One cross member of the suction frame must also store vacuum for a cup circuit, about 6 litres at -80 kPa, so that the glass stays held when the pump stops. Take the frame's centreline as datum.

It is welded between two uprights whose inner faces are 1,068 mm each side. Upright beams lie on its front at 330 and 780 mm each side. Pads for the tilt brackets are welded to its back at 430 mm each side; the left one pushes or pulls with up to 28 kN. Beams and pads lie in planes 63.5 mm apart, the depth of the frame. A plug is welded into each end, a horn's pad to the back at 680 mm right, and another tube along the underside. The back also takes a hose tee with a G1/8 thread at 960 mm right and a vacuum switch with a G1/4 thread at 850 mm right. We need 12 a year.

A hollow cross member already encloses the air, so no separate tank is needed. A 63.5 mm square tube fills the frame's depth and lies flat against beams and pads. With a 4.8 mm wall its bore is 54 mm, which over 2,136 mm holds about 6 litres.

The bracket's 28 kN acts between the beams at 330 and 780 mm. If they hold the tube, the moment is 28 x 350 x 100 / 450 = 2,180 N·m, and a section modulus of 18,800 mm³ gives 116 MPa in S355.

It is sawn square to length, with only two holes. Both are tapped straight through the back wall, G1/8 for the tee and G1/4 for the switch. The wall gives the threads just 4.8 mm, so they rely on sealant to be tight. Nothing else may pierce this tube.

The part in build123d (millimetres):

```python
"""Vacuum rail. It lies along z, from its left end at z = 0; the frame's centreline is at z = 1068.25. The back looks to -y, and +x points down."""

import math
from collections import namedtuple
from build123d import *

Y = Vector(0, 1, 0)
Z = Vector(0, 0, 1)
UP = (Align.CENTER, Align.CENTER, Align.MIN)
Tube = namedtuple("Tube", "w h wall length")  # corner radius: two walls
Holes = namedtuple("Holes", "kind d spots depth along pitch")
COARSE = {3: 0.5, 4: 0.7, 5: 0.8, 6: 1, 8: 1.25, 10: 1.5, 12: 1.75, 14: 2, 16: 2}
SUNK_HEAD = 13.44  # ISO 10642 M6
G18, G18_PITCH, G14, G14_PITCH = 9.73, 0.907, 13.16, 1.337  # ISO 228 pipe threads G1/8 and G1/4
DRILL_POINT = math.tan(math.radians(31))


def holes(kind, d, spots, depth, along=-Z, pitch=None):
    """kind: through, sunk (through and countersunk), blind, flat (a counterbore), reamed, tapped or tapped blind."""
    return Holes(kind, d, [tuple(p) for p in spots], depth, tuple(along), pitch or COARSE.get(d))


T5 = 4.76
FRAME_TUBE = 63.5
UPRIGHT_X = 1100
RAIL_HALF = UPRIGHT_X - FRAME_TUBE / 2
CROSS_RAIL, SHORT_RAIL, RESERVOIR = (Tube(FRAME_TUBE, FRAME_TUBE, T5, length) for length in (2 * RAIL_HALF, 795, 1280))
VACUUM_RAIL_Z = -330
RESERVOIR_FROM = -700
RESERVOIR_Z = VACUUM_RAIL_Z - FRAME_TUBE
TANK_PORTS, TANK_SWITCHES = [(520, RESERVOIR_Z), (960, VACUUM_RAIL_Z)], [(300, RESERVOIR_Z), (850, VACUUM_RAIL_Z)]
RESERVOIR_HOLES, VACUUM_RAIL_HOLES = ([holes("tapped", G18, [(0, -FRAME_TUBE / 2, port[0] - start)], T5, Y, G18_PITCH), holes("tapped", G14, [(0, -FRAME_TUBE / 2, switch[0] - start)], T5, Y, G14_PITCH)]
                                      for port, switch, start in zip(TANK_PORTS, TANK_SWITCHES, (RESERVOIR_FROM, -RAIL_HALF)))


def hollow_section(tube):
    with BuildSketch() as section:
        RectangleRounded(tube.w, tube.h, 2 * tube.wall)
        RectangleRounded(tube.w - 2 * tube.wall, tube.h - 2 * tube.wall, tube.wall, mode=Mode.SUBTRACT)
    return section.sketch


def tap_drill(row):
    """Diameter and depth of the core hole of a blind thread."""
    return round(row.d - row.pitch + 0.001, 1), row.depth + 3 * row.pitch


def drill(*rows):
    for row in rows:
        mouths = [Plane(spot, z_dir=row.along) for spot in row.spots]
        with Locations(*mouths):
            Cylinder(row.d / 2, row.depth, align=UP, mode=Mode.SUBTRACT)
            if row.kind == "sunk":
                Cone(SUNK_HEAD / 2, 0, SUNK_HEAD / 2, align=UP, mode=Mode.SUBTRACT)
            if row.kind in ("blind", "reamed", "tapped blind"):
                d, depth = tap_drill(row) if row.kind == "tapped blind" else (row.d, row.depth)
                Cylinder(d / 2, depth, align=UP, mode=Mode.SUBTRACT)
                with Locations((0, 0, depth)):
                    Cone(d / 2, 0, d / 2 * DRILL_POINT, align=UP, mode=Mode.SUBTRACT)


tube = CROSS_RAIL
rows = VACUUM_RAIL_HOLES

with BuildPart() as piece:
    extrude(hollow_section(tube), tube.length)
    drill(*rows)

result = piece.part
```
